- The job: insulate the outside of a transformer's 24 V winding from the fuses and leads laid on it.
- Surface to cover: 46 x 47 mm with 10.2 mm corners, 35.1 mm long between two flanges. The winding fills the middle 25.1 mm, and insulating margins fill the rest.
- Flange rims measure 48.8 x 50.2 mm. Stay below them.
- Both ends of the winding, sleeved 0.8 mm wire, must come out on one 46 mm wide face, beside the same margin. They then run inward to leads 7 mm either side of that face's middle.
- A card 25 mm wide and 28 mm long is centred on this face and on the opposite one. A 2.5 mm fuse lies in a window in each card, directly on your part.
- The opposite face's fuse is at mains voltage. Test: 2,500 V for one minute.
- Coil temperature about 105 °C; 100,000 a year.

A mains fuse rests directly on this layer, with the 24 V winding just below. I wind polyester tape over the coil under tension, in three layers totalling 0.2 mm, so a flaw in one layer has two others over or under it. Only the fuse's body adds to that, so the voltage test must prove this spot.

The tape runs the full 35.1 mm from flange to flange. It therefore also closes the seams between the winding and its margins, except for 5 mm at each of the two slits, where only 24 V parts lie above.

Two slits let the winding's ends out, both on the 24 V face, so the tape under the mains fuse stays whole. Each slit is 2 mm wide along the coil's axis and starts at the winding's edge, which leaves the 5 mm margin covered. It is 5 mm long across the face, because the wire follows its turn and rises at a slant. The slits are centred 16 mm from the face's middle. Their inner ends are at 13.5 mm, 1 mm outside the card's edge, so the card doesn't cover them.

The part in FreeCAD (millimetres):

```python
"""Cover tape. Three layers of tape over the secondary and its margins, under the primary's leads."""

import FreeCAD as App
import Part
from FreeCAD import Vector

TONGUE = 25.4
LAYERS = 50
SHEET_PITCH = 0.52  # with coat and burr: a stacking factor of 0.96
LEG = TONGUE / 2  # also the yoke's and the window's width
WINDOW_L = 1.5 * TONGUE
STACK = LAYERS * SHEET_PITCH
BOBBIN_L = WINDOW_L - 0.8
FLANGE_T = 1.1
TONGUE_PLAY, STACK_PLAY = 0.4, 0.8
TUBE_WALL = 1.1
TUBE_R = 1.2
BORE_W, BORE_H = TONGUE + TONGUE_PLAY, STACK + STACK_PLAY
TUBE_W, TUBE_H = BORE_W + 2 * TUBE_WALL, BORE_H + 2 * TUBE_WALL
COIL_L = BOBBIN_L - 2 * FLANGE_T
INNER_BUILD, OUTER_BUILD, BARRIER_T, SECONDARY_BUILD, COVER_T = 3.1, 2, 0.3, 3.6, 0.2
SECONDARY_MARGIN = 5
OVER_PRIMARY = INNER_BUILD + OUTER_BUILD
OVER_BARRIER = OVER_PRIMARY + BARRIER_T
OVER_COIL = OVER_BARRIER + SECONDARY_BUILD
OVER_COVER = OVER_COIL + COVER_T
SECONDARY_L = COIL_L - 2 * SECONDARY_MARGIN
COIL_Z = TUBE_H / 2 + OVER_COVER
SLIT, SLIT_X, SLIT_Y = (5, 2), 16, 1 - SECONDARY_L / 2  # where the secondary's ends come through the cover tape


def rounded_block(height, length):
    """The bobbin's tube, solid and grown by a height, along Y."""
    w, h = TUBE_W + 2 * height, TUBE_H + 2 * height
    block = Part.makeBox(w, length, h, Vector(-w / 2, -length / 2, -h / 2))
    corners = [e for e in block.Edges if e.BoundBox.YLength > length / 2]
    return block.makeFillet(TUBE_R + height, corners)


def coil_layer(inner, outer, length):
    """The room between two heights over the bobbin's tube."""
    return rounded_block(outer, length).cut(rounded_block(inner, length))


cover = coil_layer(OVER_COIL, OVER_COVER, COIL_L)
for x in (-SLIT_X, SLIT_X):
    corner = Vector(x - SLIT[0] / 2, SLIT_Y - SLIT[1] / 2, COIL_Z - LEG / 2)
    cover = cover.cut(Part.makeBox(SLIT[0], SLIT[1], LEG, corner))

result = cover
Part.show(result)
```
